The front of a thermal camera's head needs a closure that seals round the lens and carries the rangefinder's window, against IP56 jets and from −20 to +60 °C. From the line of sight, in mm: it lies in a recess 2.5 deep and 31.4 wide from y −25.9 to 25.7, narrowing to 21.9 at y 45, with 3 mm corner radii, and must end flush; metal rails along both sides support it, a sponge gasket pushes from behind, and M2 threads wait at (±12.5, −22.5) and (±12.5, 26.5). A Ø26 lens neck with an O-ring passes through the middle, a bonded glass pane 20 high, 13 wide and 1 thick, its top and bottom ends fully rounded, is centred at y 30.5 and must leave 17 × 10 clear, rounded likewise, and a Ø6 stick-on vent behind needs an air hole at y 16.3; yearly need 400.

This is a thin plate with one exact bore, so I mill it from 6061-T6 and face it to 2.5 mm in soft jaws. It is then flush with the recess. Seated on the rails, it squeezes the gasket by a fixed amount however hard the screws are driven.

The outline is 0.1 mm smaller than the recess all round. The lens bore is 26.15 mm, close enough for the neck's O-ring, with a 0.3 mm chamfer so that the ring is not cut as the lens goes in. About 2.5 mm of metal remains on each side of it.

The window lies in a recess 1 mm deep from the front, with 0.1 mm of play. A ledge 1.5 mm wide carries the adhesive and leaves the 17 × 10 mm opening. Countersunk screws keep the face flat. The vent's hole is 1.5 mm, between lens and window.

The model, in CadQuery:

```python
"""Front bezel."""

import math
import cadquery as cq

CLEAR = {2: 2.4, 2.5: 2.9, 3: 3.4, 4: 4.5, 6: 6.6}  # ISO 273, medium
SINK = 2.24  # ISO 10642 head, in thread diameters
LEAD = 0.3  # lead-in chamfer
FIT = 0.1  # play round bezel and pane, on each side
VENT_HOLE = 1.5
DRUM_R, HEAD_W, HEAD_FRONT, HEAD_BACK = 35.4, 33.4, 23, -23.3
BOSS_TOP = 46
BOSS_HALF = 11.7
BOSS_LEAN = 14
BEZEL_T, BEZEL_RIM, BEZEL_CORNER, BEZEL_SCREWS = 2.5, 1, 3, [(12.5, -22.5), (12.5, 26.5)]
LENS_PLAY = 0.15
LENS_NECK_D = 26
FINDER_Y = 30.5
PANE, PANE_T, PANE_LAP = (13, 20), 1, 1.5
HEAD_VENT = (0, 16.3)


def both_sides(points):
    """A half outline with x > 0, and its mirror image."""
    return [*points, *((-x, y) for x, y in reversed(points))]


def drum_at(z):
    return math.sqrt(DRUM_R**2 - z**2)


def boss_half(y):
    return BOSS_HALF + (BOSS_TOP - y) * math.tan(math.radians(BOSS_LEAN))


knee = (HEAD_W / 2 - BEZEL_RIM, drum_at(HEAD_BACK) - 1)
tip = (boss_half(BOSS_TOP - BEZEL_RIM) - BEZEL_RIM, BOSS_TOP - BEZEL_RIM)

bezel = (
    cq.Workplane("XY")
    .polyline(both_sides([(knee[0], BEZEL_RIM - drum_at(HEAD_FRONT)), knee, tip]))
    .close()
    .offset2D(-FIT)
    .extrude(BEZEL_T)
    .edges("|Z")
    .fillet(BEZEL_CORNER - FIT)
)

bezel = (
    bezel.faces(">Z")
    .workplane(origin=(0, 0, BEZEL_T))
    .pushPoints([(0, 0)])
    .cskHole(LENS_NECK_D + LENS_PLAY, LENS_NECK_D + LENS_PLAY + 2 * LEAD, 90)
    .pushPoints(both_sides(BEZEL_SCREWS))
    .cskHole(CLEAR[2], SINK * 2, 90)
    .pushPoints([HEAD_VENT])
    .hole(VENT_HOLE)
)

for more, deep in ((2 * FIT, PANE_T), (-2 * PANE_LAP, BEZEL_T)):
    bezel = bezel.cut(
        cq.Workplane("XY", origin=(0, FINDER_Y, BEZEL_T))
        .slot2D(PANE[1] + more, PANE[0] + more, 90)
        .extrude(-deep)
    )

result = bezel
```
